- Housing for the axle of a pair of track wheels, welded through a frame of two steel plates.
- Datum: the middle of the axle; all distances count to both sides.
- Frame plates: 8 mm thick, inner faces at 20 mm. The tube must hold that spacing during welding.
- Bearings: 6205 (52 mm outside, 15 mm wide), inner ends at 43.2 mm on the axle. Their outer rings stand still, and the axle should float 0.4 mm in all.
- Seals: 52 mm outside, from 60 to 67 mm.
- Wheels: inner faces at 70 mm.
- Axle: 30 mm thick between the bearings.
- Guide horns of the belt pass 39 mm from the axis.
- Load: 5.9 kN on the wheel pair, shock included. Mud and water outside.
- 480 a year.

Everything here is round and concentric, so the piece is turned from thick S355 tube, which welds to the frame without preheat.

The outside is 63 mm, which leaves 5.5 mm round the seals. A 67 mm collar between the plates gives two shoulders 40 mm apart, and these set the frame's spacing for welding. The collar still passes the belt's horns by 5.5 mm.

Once bored, each end has a 52.02 mm seat from 43 mm out to the end at 68 mm, for bearing and seal together. The 0.02 mm lets the outer rings slide. The shoulders stand 0.2 mm short of the bearings at each end, which gives the 0.4 mm float. The tube ends 2 mm before the wheels.

Welding pulls the tube out of line, so both seats are bored afterwards. Seats turned to their final size would leave nothing to bore, so the program draws the tube as it goes to the welder: the seats at 51.02 mm, with their shoulders at 43.5 mm. That leaves 0.5 mm to bore away on walls and shoulders. Strength isn't the issue: 2.95 kN at 23 mm beyond a plate gives about 4 MPa in the 8.5 mm wall there.

CAD program (FreeCAD, mm):

```python
"""Bearing tube."""

import FreeCAD as App
import Part
from FreeCAD import Vector

BALL = {"6205": (25, 52, 15), "6004": (20, 42, 12), "688": (8, 16, 5)}  # ISO 15, all with two rubber seals: bore, outside, width
RING_PLAY = 0.02  # an outer ring that stands still slides in its seat
TUBE_D = 63
TUBE_HALF = 68
SEAT_U = 43
BORE_STOCK = 0.5  # left on the seats' walls and shoulders, which are bored to size after welding
FRAME_IN = 20
TUBE_COLLAR = 67  # its turned shoulders space the frame's plates while they are welded


def cylinder(diameter, low, high):
    """A cylinder about z, from low to high."""
    return Part.makeCylinder(diameter / 2, high - low, Vector(0, 0, low))


def end_edges(shape, diameter):
    """The circles of this diameter on the tube's two ends."""
    return [e for e in shape.Edges
            if abs(abs(e.CenterOfMass.z) - TUBE_HALF) < 1e-4
            and isinstance(e.Curve, Part.Circle)
            and abs(e.Curve.Radius - diameter / 2) < 1e-4]


shoulder = FRAME_IN

ring = BALL["6205"][1]
seat, step = ring + RING_PLAY - 2 * BORE_STOCK, SEAT_U + BORE_STOCK  # as turned, before welding

tube = cylinder(TUBE_D, -TUBE_HALF, TUBE_HALF)
tube = tube.fuse(cylinder(TUBE_COLLAR, -shoulder, shoulder)).removeSplitter()
tube = tube.cut(cylinder(ring - 6, -TUBE_HALF - 1, TUBE_HALF + 1))
tube = tube.cut(cylinder(seat, step, TUBE_HALF + 1))
tube = tube.cut(cylinder(seat, -TUBE_HALF - 1, -step))
tube = tube.makeChamfer(0.6 + BORE_STOCK, end_edges(tube, seat))
tube = tube.makeChamfer(1, end_edges(tube, TUBE_D))

result = tube
Part.show(result)
```
